In a cart that can be braked by foot or by an actuator, one lever does both jobs. Its pivot boss is 24 mm across; from that axis, the middle of a 110 x 64 mm tread plate lies 30 mm rearward and 185 above, facing 45 degrees up and back, the master cylinder's push rod touches the lever 12 mm rearward and 43 below, and an 8 mm cross pin for the actuator sits 95 below. The lever swings 19 degrees forward through a floor slot reaching from 32 mm ahead of the axis to 28 behind, between 25 and 31 mm above it. It must bear a panic push of 1000 N, 40 mm off the tread's middle. Sixty a year are needed, partly exposed to road spray.

All the points lie in one plane, so the lever is a single laser-cut plate of S235. The off-centre foot sets its thickness.

In the neck, 50 mm above the pivot, the plate is 26 mm wide. The push bends it there by about 72 N m in its plane, 64 MPa at 10 mm thickness. The 40 mm offset adds 28 N m sideways, 65 MPa, and as much twist, 42 MPa. Together that equals about 150 MPa against 235. In 6 mm plate it would be near 340.

The upper end is cut at 45 degrees over 44 mm, which gives the tread plate a straight weld. Below the pivot the rear edge is straight, 12 mm behind the axis, for the push rod. The neck is slim where it passes the floor and keeps about 3 mm to the slot's front end at full stroke. Holes of 24.2 and 8 mm take boss and pin. The pin is grooved and driven in, and a laser's hole in 10 mm plate is too rough and tapered to grip it surely, so this one is cut at 7 mm and drilled to 8 H11. Once boss and tread plate are welded on, the lever is painted against the spray, with the boss's bore and the pin's hole plugged: the boss has only 0.1 mm of play on its sleeve, which paint would fill.

The model, in CadQuery:

```python
"""Brake pedal, drawn lying flat: from the pivot's axis x runs rearward and y up; z = 0 is the middle of the plate."""

import math
import cadquery as cq

PIVOT_SLEEVE, FORK_GAP = (16, 1.9), 41  # the M12 pivot bolt clamps a steel sleeve (diameter, wall) in a fork this wide; the pedal's boss turns on it
PEDAL_Z, PEDAL_T = 255, 10
ACTUATOR_Z = 160
PEDAL_BOSS = (24, PIVOT_SLEEVE[0] + 0.1, FORK_GAP - 0.6)
PEDAL_TOP, PEDAL_TILT = (30, 185), 45

tilt = math.radians(PEDAL_TILT)
tread = [(PEDAL_TOP[0] + v * math.cos(tilt), PEDAL_TOP[1] - v * math.sin(tilt)) for v in (22, -22)]
tip = ACTUATOR_Z - PEDAL_Z
# (x, y, radius); a corner without a radius stays sharp
corners = ((-11, tip - 11, 10), (12, tip - 11, 10), (12, -26, 10), (20, -14, 10), (20, 16, 15), (10, 50, 40), (6, 120, 40), *tread,
           (-20, 130, 60), (-16, 50), (-20, 12, 15), (-20, -20, 20))

plate = cq.Workplane("XY").polyline([c[:2] for c in corners]).close().extrude(PEDAL_T / 2, both=True)
for x, y, r in (c for c in corners if len(c) == 3):
    plate = plate.edges(cq.selectors.NearestToPointSelector((x, y, 0))).fillet(r)

result = (
    plate.faces(">Z").workplane(origin=(0, 0, 0))
    .hole(PEDAL_BOSS[0] + 0.2)
    .pushPoints([(0, tip)])
    .hole(8)
)
```
